All cables of a robot arm plug in at one removable panel on the back of its base.

Datum: the panel's centre; u up, v sideways.

1. It closes a cast frame 90 × 246 with an opening of 62 × 218. Six M5 threads lie at u = ±38, v = 0 and ±116. A rubber gasket lies between.
2. Power socket: shell Ø51, flange 57 square, four M4 screws 47 apart. Signal socket: shell Ø36, flange 44 square, four M4 screws 34 apart. Both are fitted from outside.
3. A circuit board of 56 × 76 hangs behind on four M3 standoffs, 48 × 68 apart. Its battery's holder sits 19.5 from the board's middle, along the 76 side. The battery must be changed from outside, through a hole that a Ø50 rubber plug closes.
4. One M5 earth screw must make bare metal contact on the inside.
5. Dust-tight; plugs are pulled by hand.
6. 150 a year.

Sockets, board and earth point all hang on one flat plate, so the whole set can be wired on the bench. I cut it by laser from 6 mm S235. That thickness gives the M4 socket screws 6 mm of thread, one and a half diameters, without nuts behind, and keeps the plate flat on its gasket between screws 116 apart.

The sockets take one half, at v = −66 and −8, in holes 1 mm larger than their shells. The board takes the other, centred at v = 60. The battery comes to v = 79.5, but its hole lies at v = 72, which leaves 5.5 mm of steel, not 1, to the nearest standoff holes. These are 4.2 mm, for blind standoffs that are pressed in from outside, so the board needs no screws through the outer face. The earth thread sits in the free corner at u = −22, v = −102.

The finish is zinc plating, because paint would insulate the earth lug.

The model, in CadQuery:

```python
"""Connector panel, lying flat: x is the brief's u, y is its v, and z looks outward from the inner face."""

import cadquery as cq

CLEARANCES = {3: 3.4, 4: 4.5, 5: 5.5, 6: 6.6, 8: 9, 10: 11, 12: 13.5}
PANEL_W = 246
PANEL_H = 90
PANEL_T = 6
POWER_SOCKET, SIGNAL_SOCKET = (-66, 51, 57), (-8, 36, 44)  # y, shell, flange
BOARD_W = 76
BOARD_H = 56
BOARD_Y = 60


def corners(half_u, half_v, u=0, v=0):
    return [(u + a * half_u, v + b * half_v) for a, b in ((1, 1), (-1, 1), (-1, -1), (1, -1))]


PANEL_SPOTS = [(u, v) for u in (-PANEL_H / 2 + 7, PANEL_H / 2 - 7) for v in (-PANEL_W / 2 + 7, 0, PANEL_W / 2 - 7)]
socket_spots = lambda socket: corners(socket[2] / 2 - 5, socket[2] / 2 - 5, 0, socket[0])
BOARD_SPOTS = corners(BOARD_H / 2 - 4, BOARD_W / 2 - 4, 0, BOARD_Y)
STANDOFF_D, PANEL_R = 4.2, 6

part = (
    cq.Workplane("XY")
    .box(PANEL_H, PANEL_W, PANEL_T, centered=(True, True, False))
    .edges("|Z")
    .fillet(PANEL_R)
    .faces(">Z")
    .workplane(origin=(0, 0, PANEL_T))
)

# socket shells
for y, shell, _ in (POWER_SOCKET, SIGNAL_SOCKET):
    part = part.pushPoints([(0, y)]).hole(shell + 1)

# panel screws
part = part.pushPoints(PANEL_SPOTS).hole(CLEARANCES[5])

# socket screws, M4
part = part.pushPoints(socket_spots(POWER_SOCKET) + socket_spots(SIGNAL_SOCKET)).hole(4)

# earth screw, M5
part = part.pushPoints([(-22, -102)]).hole(5)

# standoffs
part = part.pushPoints(BOARD_SPOTS).hole(STANDOFF_D)

# cell window
part = part.pushPoints([(0, BOARD_Y + 12)]).hole(50)

result = part
```
